The battery of our field robot is held down by four vertical M8 bolts. Two of them miss the chassis tubes, so each needs a short support sticking out from the rear cross tube.

Take the cross tube's rear face as datum. The bolt stands 34.25 mm behind it, inside a 16 mm sleeve, 63.5 mm long, that gets welded right through your piece. The body's floor lies on top, level with the cross tube's top face, and the nut sits underneath, level with its underside, 63.5 mm lower. The next tube is 234 mm behind the datum. Any open end will be closed by a push-in plug that reaches 12 mm in.

Battery and case weigh about 150 kg. Allow 1.1 kN up or down at each bolt for jolts. It works outdoors in mud. 50 a year.

The support must be exactly as high as the cross tube, so I cut it from the same kind of section: 63.5 mm square tube in S235, 3 mm wall. Top and underside then come out level without packing, and the end welds on all round.

Strength is no issue. 1.1 kN at 34.25 mm is 38 N m, under 3 MPa in this section. What could fail is the hollow tube under the bolt's clamping, and the sleeve takes care of that. I drill 16.25 mm through top and bottom, which leaves 0.25 mm for the sleeve to slip in before welding.

At 70 mm long, the hole is almost in the middle. Behind the sleeve almost 28 mm of tube stays free, enough for the plug's 12 mm. The piece is sawn square, drilled in a jig, and painted with the chassis after welding.

The part in build123d (millimetres):

```python
"""Bearer stub. Origin: the end on the cross tube."""

from build123d import *

FRAME = 63.5
WALL = 3
CORNER = 1.5  # outer corner radius of a tube, in walls
WELD_PLAY = 0.25  # of a bar in the hole that it is welded into
SLEEVE = {6: 13, 8: 16, 12: 22}  # tubes welded in where a bolt would crush a hollow section
CROSS_Y = (-310, 370)
STUB_Y = 436
STUB_LENGTH = 70


def tube_section(width, height=None, wall=WALL):
    with BuildSketch() as section:
        RectangleRounded(width, height or width, CORNER * wall)
        RectangleRounded(width - 2 * wall, (height or width) - 2 * wall, (CORNER - 1) * wall, mode=Mode.SUBTRACT)
    return section.sketch


def holes(plane, diameter, spots=((0, 0),), depth=None):
    """Holes square to the plane: right through, or to a depth."""
    with Locations(*[plane.location * Pos(*spot) for spot in spots]):
        Hole(diameter / 2, depth)


def sleeve_holes(plane, d, spots):
    holes(plane, SLEEVE[d] + WELD_PLAY, spots)


with BuildPart() as stub:
    extrude(Plane.XZ * tube_section(FRAME), -STUB_LENGTH)
    sleeve_holes(Plane.XY, 8, [(0, STUB_Y - CROSS_Y[1] - FRAME / 2)])

result = stub.part
```
